Near the motor end of a bench-top axis, this part carries both rails and takes the lead screw's pull away from the motor. Heights are from the bench, widths from the screw's axis.

- Screw: 8 mm, axis at 30 mm. Its 688 bearing (8 × 16 × 5 mm) is pulled away from the motor with up to 200 N.
- Coupling, on the bearing's motor side: it sweeps 26.1 mm across, ends 1 mm short of the bearing, and has a clamp screw that must be reached.
- Rails: 20 × 20 mm slotted profile with 1.5 mm corner radii, centred at 45 mm each side, undersides at 20 mm. Wheels squeeze them together with up to 165 N a side.
- A carriage plate passes over at 42.5 mm.
- A 4.5 mm cable and two thin wires lie on the bench under one rail, up to 56 mm out.
- It must be fixed to the wooden bench from above, with the rails in place.
- Yearly need: 50.

Rail support and bearing housing go into one block of 20 mm acrylic. The laser cuts its outline with 0.5 mm left on the rails' seats, since a cut edge this deep is not square. The mill takes that off and adds the pocket and the bearing's seat, and the four upright holes are drilled.

The middle rises to 41.5 mm, 1 mm under the carriage plate. Across the thickness, 8 mm stays as a wall: 5 mm for the bearing's seat and a 3 mm shoulder with a 13 mm hole. The shoulder bears 200 / (π/4 × (16² − 13²)) = 2.9 MPa. The other 12 mm is a pocket 28 mm wide, which clears the coupling by about 1 mm and is open at the top for a key.

Lips 3 mm high stand against the rails' inner faces. The rails' rounded corners leave 1.5 mm of that height in contact, over 20 mm of length, so each bears 165 / 30 = 5.5 MPa.

Under each rail an arch 20 mm wide and 6.5 mm high takes the head of the M5 screw that holds the rail, with the cable beside it. Two 5.5 mm holes, 58 mm apart, lie between the rails, so bench screws go in from above.

The part in OpenSCAD (millimetres):

```openscad
/* Thrust block, a sleeper under both rails. The bench is y = 0, the screw's axis x = 0, and z = 0 is the face away from the motor.

Its bearing lies behind the coupling, so that the lead screw is pulled whichever way the carriage goes. */

$fn = 96;
eps = 0.01;

PROFILE = 20;
RAIL_SPACING = 90;
AXIS_HEIGHT = 30;
END_PLATE = [120, 2 * AXIS_HEIGHT];
BRACKET_WIDTH = 44;
CLEAR = 5.5; // clearance holes
LEAD_IN = 0.3;
SLEEPER_SHEET = 20;
SLEEPER_LIP = 3; // stands against the rail's inner face
SLEEPER_ARCH = [20, 6.5, 1.5]; // width, height, outward of the rail's middle: room for the rail's screw and the fixed cables
SLEEPER_END = 12; // height of the outer ends
SLEEPER_R = 1;
BENCH_HOLES = 58; // for M5 bolts or 5 mm wood screws, driven from above between the rails
THRUST_WALL = [8, 11.5]; // thickness, height above the screw
COUPLING_ROOM = 28; // width of the thrust block's pocket
B688 = [8, 10.6, 16, 5];
THRUST_SHOULDER = 13;
HALF = PROFILE / 2;
RAIL_Y = RAIL_SPACING / 2;
RAIL_UNDERSIDE = AXIS_HEIGHT - HALF;
TROUGH = BRACKET_WIDTH + 2;

// Points of a quarter or other arc, from angle a to angle b.
function arc(centre, r, a, b, steps = 24) =
    [for (i = [0:steps]) let (t = a + (b - a) * i / steps) centre + r * [cos(t), sin(t)]];

// The bench is y = 0. middle is the height between the lips.
module sleeper_outline(middle) {
    end = END_PLATE[0] / 2;
    lip = RAIL_Y - HALF;
    seat = RAIL_UNDERSIDE;
    lip_top = RAIL_UNDERSIDE + SLEEPER_LIP;
    r = SLEEPER_R;

    for (side = [0, 1]) mirror([side, 0])
        difference() {
            polygon(concat(
                [[0, 0], [end, 0], [end, SLEEPER_END], [RAIL_Y + HALF, seat]],
                arc([lip + r, seat + r], r, 270, 180),
                [[lip, lip_top]],
                arc([TROUGH / 2 + r, lip_top + r], r, 270, 180),
                arc([TROUGH / 2 - r, middle - r], r, 0, 90),
                [[0, middle]]
            ));
            translate([RAIL_Y + SLEEPER_ARCH[2], 0])
                offset(r) offset(delta = -r)
                    square([SLEEPER_ARCH[0], 2 * SLEEPER_ARCH[1]], center = true);
        }
}

module sleeper(middle) {
    difference() {
        linear_extrude(SLEEPER_SHEET) sleeper_outline(middle);
        for (x = [RAIL_Y, BENCH_HOLES / 2], side = [-1, 1])
            translate([side * x, -eps, SLEEPER_SHEET / 2])
                rotate([-90, 0, 0])
                    cylinder(d = CLEAR, h = middle + 2 * eps);
    }
}

wall = THRUST_WALL[0];
height = THRUST_WALL[1];

difference() {
    sleeper(middle = AXIS_HEIGHT + height);

    // pocket for the coupling, open at the top
    translate([0, AXIS_HEIGHT, wall])
        linear_extrude(SLEEPER_SHEET)
            hull()
                for (y = [0, 2 * height])
                    translate([0, y]) circle(d = COUPLING_ROOM);

    translate([0, AXIS_HEIGHT, 0]) {
        translate([0, 0, -eps])
            cylinder(d = THRUST_SHOULDER, h = wall + 2 * eps);
        // seat of a 688 bearing, H7
        translate([0, 0, wall - B688[3]])
            cylinder(d = B688[2], h = B688[3] + eps);
        translate([0, 0, wall - LEAD_IN])
            cylinder(r1 = B688[2] / 2, r2 = B688[2] / 2 + LEAD_IN + eps, h = LEAD_IN + eps);
    }
}
```
